The turning ring of a sealed conveyor bearing slides onto a 25 mm g6 shaft and is locked there by two M6 x 0.75 screws, 120 degrees apart, in a plant that is hosed down daily. With the plane of the ball centres as datum, nine 7.938 mm balls run on a 39 mm pitch circle with 0.025 mm radial play, a rubber lip rubs on a 34 mm diameter between 5 and 6.5 mm out on each side, and the housing's front face lies at 12.5 mm, beyond which a 3 mm key must reach the screws. The assembled bearing is swung into a 51.92 mm spherical seat, so the whole ring has to turn inside that sphere; it carries 5 kN in jams and 1.5 kN at 300 rpm, and we make 20,000 a year.

Balls and a rubbing lip both want a hard surface, and the water wants stainless, so I use 440C at 58 HRC: a forged blank, turned, drilled and tapped soft, then hardened and ground. The bore is 25 H7 for the g6 shaft.

The ring reaches 7.5 mm behind the balls, enough for the rear lip, and 20 mm ahead. That puts the screws at 15 mm, where the key passes in front of the housing. A square front corner would lie √(20² + 17²) = 26.2 mm from the centre, outside the seat's 25.96 mm radius. A 0.6 mm chamfer brings it to 25.9 mm, and the ring can swing in.

The wall is 4.5 mm, with 3 mm left under the raceway. The tapped holes are countersunk to 6.8 mm so that no burr meets the front lip as it is fitted, and the rear end has a lead-in for the other lip.

The model, in FreeCAD:

```python
"""Inner ring."""

import FreeCAD as App
import Part
from FreeCAD import Vector

OUTER_W = 15
BORE, SHOULDER_D, INNER_L = 25, 34, 27.5  # bore 25 H7, for a g6 shaft
BORE_CHAMFER, NOSE_CHAMFER = 0.7, 0.6
HEEL_CHAMFER, HEEL_LEAD = 0.5, 0.9  # lead-in for the rear lip
FACE = OUTER_W / 2
BALL_D = 7.938
PITCH_D = 39
RACE_R, PLAY = 0.52 * BALL_D, 0.025  # groove radius, and radial play in the normal group of ISO 9628; the seat's grip takes up a third of it
RACE_OFFSET = RACE_R - BALL_D / 2 - PLAY / 4  # a groove's centre from the pitch circle
SCREW_D = 6
SCREW_Z, SCREW_ANGLES = 15, (87, -33)
SINK_D = 6.8  # the tapped holes are countersunk, so that no burr meets the front lip
OVERRUN = 1  # the hole tools start this far outside the shoulder


def screw_place(angle, radius):
    turn = App.Placement(Vector(0, 0, 0), App.Rotation(Vector(0, 0, 1), angle))
    return turn * App.Placement(Vector(radius, 0, SCREW_Z), App.Rotation(Vector(0, 1, 0), 90))


r_in, r_out = BORE / 2, SHOULDER_D / 2
bottom, top = -FACE, INNER_L - FACE
section = Part.makePolygon([
    Vector(r_in + BORE_CHAMFER, 0, bottom),
    Vector(r_out - HEEL_CHAMFER, 0, bottom),
    Vector(r_out, 0, bottom + HEEL_LEAD),
    Vector(r_out, 0, top - NOSE_CHAMFER),
    Vector(r_out - NOSE_CHAMFER, 0, top),
    Vector(r_in + BORE_CHAMFER, 0, top),
    Vector(r_in, 0, top - BORE_CHAMFER),
    Vector(r_in, 0, bottom + BORE_CHAMFER),
    Vector(r_in + BORE_CHAMFER, 0, bottom),
])
ring = Part.Face(section).revolve(Vector(0, 0, 0), Vector(0, 0, 1), 360)
ring = ring.cut(Part.makeTorus(PITCH_D / 2 + RACE_OFFSET, RACE_R))

# M6 x 0.75
hole = Part.makeCylinder(SCREW_D / 2, BORE / 2 + OVERRUN, Vector(0, 0, -BORE / 2))
sink_r = SINK_D / 2
sink = Part.makeCone(0, sink_r + OVERRUN, sink_r + OVERRUN, Vector(0, 0, -sink_r))  # 90 degrees
screw_hole = hole.fuse(sink)
for angle in SCREW_ANGLES:
    ring = ring.cut(screw_hole.transformed(screw_place(angle, SHOULDER_D / 2).toMatrix()))

result = ring
Part.show(result)
```
